Liquid refrigerant in a cooled laboratory mill must lose its pressure between the condensing unit's drier and the evaporator. This part is that restriction. Positions are from the centre of the drier's top face.
- Pass what a compressor rated 90 W at -55 °C draws, with nothing to adjust.
- Inlet: an upright socket in the drier, 2.1 mm bore, 12 mm deep. Below that it widens, to 4.6 mm at 20 mm deep.
- Outlet: a bushing of 2.1 mm bore, 30 mm to the right, from 73 to 84 mm up. It opens upwards into a pipe of 6.4 mm bore.
- A damping pad, 32 mm wide and 16 mm high, supports the part between its ends. Its face is 51 mm in front, its centre 15 mm to the right and 40 mm up.
- The compressor shakes the inlet. Both joints stay gas-tight.
- A panel stands 28 mm behind; pipe lagging surrounds the outlet from 70 mm up.
- 300 a year.

A long tube of small bore drops the pressure without a valve. I estimate 2 m of 0.6 mm bore for this compressor, to be tested on the first machine. Copper tube of 2 mm outside enters both 2.1 mm bores with 0.05 mm all round for brazing.

Two metres must be coiled, and the neighbours set the coil. At 50 mm mean diameter it touches the pad in front, while its ends leave at the rear in line with both sockets. Twelve turns at 2.5 mm pitch advance 30 mm, the distance between the joints, and leave 0.5 mm between turns. With straight ends of 58 mm below and 50 mm above, the length is 12 x π x 50 + 108 = 1,993 mm.

The lower end goes 18 mm into the drier and stands 6 mm out of the close bore. With 50 mm of straight tube, as above, it would stop 2 mm short of where the socket widens, and braze metal could run down the gap and block the fine bore. The upper one stands 6 mm out of the bushing, so that braze metal does not creep into the fine bore.

The model, in CadQuery:

```python
"""Capillary. The origin lies on the coil's axis, 25 mm in front of the centre of the drier's top face and 40 mm above it; x points to the rear, y up, z to the right."""

import cadquery as cq

CAPILLARY_D, CAPILLARY_WALL, CAPILLARY_R, CAPILLARY_TURNS, CAPILLARY_PITCH, CAPILLARY_LEAD = 2, 0.7, 25, 12, 2.5, 50  # its bore suits the compressor at -55 C
CAPILLARY_TAIL = 58  # the lower straight end, which stands 6 mm out of the drier's close bore

coil = cq.Wire.makeHelix(CAPILLARY_PITCH, CAPILLARY_TURNS * CAPILLARY_PITCH, CAPILLARY_R)
start, end = coil.startPoint(), coil.endPoint()
lead, tail = cq.Vector(0, CAPILLARY_LEAD, 0), cq.Vector(0, CAPILLARY_TAIL, 0)
path = cq.Wire.combine(
    [coil, cq.Edge.makeLine(start - tail, start), cq.Edge.makeLine(end, end + lead)]
)[0]

capillary = (
    cq.Workplane("ZX", origin=(CAPILLARY_R, -CAPILLARY_TAIL, 0))
    .circle(CAPILLARY_D / 2)
    .circle(CAPILLARY_D / 2 - CAPILLARY_WALL)
    .sweep(path, transition="transformed")
)

result = capillary
```
